- Closes the driven end of an enclosed linear module and hides the clamp of its dust strip. 200 a year.
- Datum: the end block's outer face, the base and the centreline. The block is 65 wide and 64 high.
- On that face sits a strip seat, 59 wide, 9 thick, from 10 to 63.7 above the base. Its edge away from the motor has two M3 threads, 4.5 out from the face, at heights 17 and 48.
- The strip, 40 wide, runs on to the seat with its top at 63.85. A clamp bar 54 long lies on it, from 1.5 to 9 out; its screw heads reach height 67.4.
- It must come off with the module bolted down and the strip still clamped. Nothing may be needed on the motor's side.
- Dry dust and knocks; no working load.

The plate has to cover a clamp that stands higher than the block, yet come away without touching it. So I make it a hood, 12 x 65 x 70 mm, milled from 6061 plate.

A pocket 9.5 deep takes the strip seat and leaves a 2.5 mm face. Above it, an undercut makes room for clamp and screw heads behind a lip 1.3 mm thick. The lip ends at height 64.1, a quarter of a millimetre over the strip, and so keeps dust off the clamp.

To remove it, lift 5 mm and pull. The lip's edge is then at 69.1, clear of the heads at 67.4. The pocket starts at height 3, 7 mm below the seat, which allows that lift.

Two countersunk M3 screws go through the side away from the motor. The pocket is 0.3 mm wider than the seat and is shifted so that this wall lies flat on it. The outer face's edges are chamfered 1 mm.

CAD program (CadQuery, mm):

```python
"""Drive end plate."""

import cadquery as cq

WIDTH, HEIGHT = 65, 64
PLATE_T, PLATE_H, EDGE = 12, 70, 1
HALF = WIDTH / 2
SEAT_T = 9
SEAT_W = 59
SEAT_R = 3.5
POCKET_DEPTH, POCKET_PLAY, POCKET_Z, POCKET_TOP = SEAT_T + 0.5, 0.3, 3, HEIGHT + 0.1  # each end plate is a hood over its strip seat
LIP_T = 1.3
UNDERCUT_D = 14
UNDERCUT_TOP = PLATE_H - 1.7
UNDERCUT_Y, UNDERCUT_Z = (SEAT_W - UNDERCUT_D) / 2, UNDERCUT_TOP - UNDERCUT_D / 2

HOOD_BOLTS = [(-SEAT_T / 2, z) for z in (17, 48)]

pocket = (
    cq.Workplane("YZ")
    .center(-POCKET_PLAY / 2, (POCKET_TOP + POCKET_Z) / 2)
    .rect(SEAT_W + POCKET_PLAY, POCKET_TOP - POCKET_Z)
    .extrude(-POCKET_DEPTH)
    .edges("|X")
    .fillet(SEAT_R)
)

undercut = (
    cq.Workplane("YZ", origin=(-LIP_T, 0, UNDERCUT_Z))
    .slot2D(2 * UNDERCUT_Y + UNDERCUT_D, UNDERCUT_D)
    .extrude(-(POCKET_DEPTH - LIP_T))
)

plate = (
    cq.Workplane("XY")
    .box(PLATE_T, WIDTH, PLATE_H, centered=(True, True, False))
    .translate((-PLATE_T / 2, 0, 0))
    .edges("|X")
    .fillet(1.5 * EDGE)
    .faces("<X")
    .edges()
    .chamfer(EDGE)
    .cut(pocket)
    .cut(undercut)
    .copyWorkplane(cq.Workplane("ZX", origin=(0, HALF, 0)))
    .pushPoints([(z, x) for x, z in HOOD_BOLTS])
    .cskHole(3.4, 6.7, 90, depth=HALF - SEAT_W / 2)
)

result = plate
```
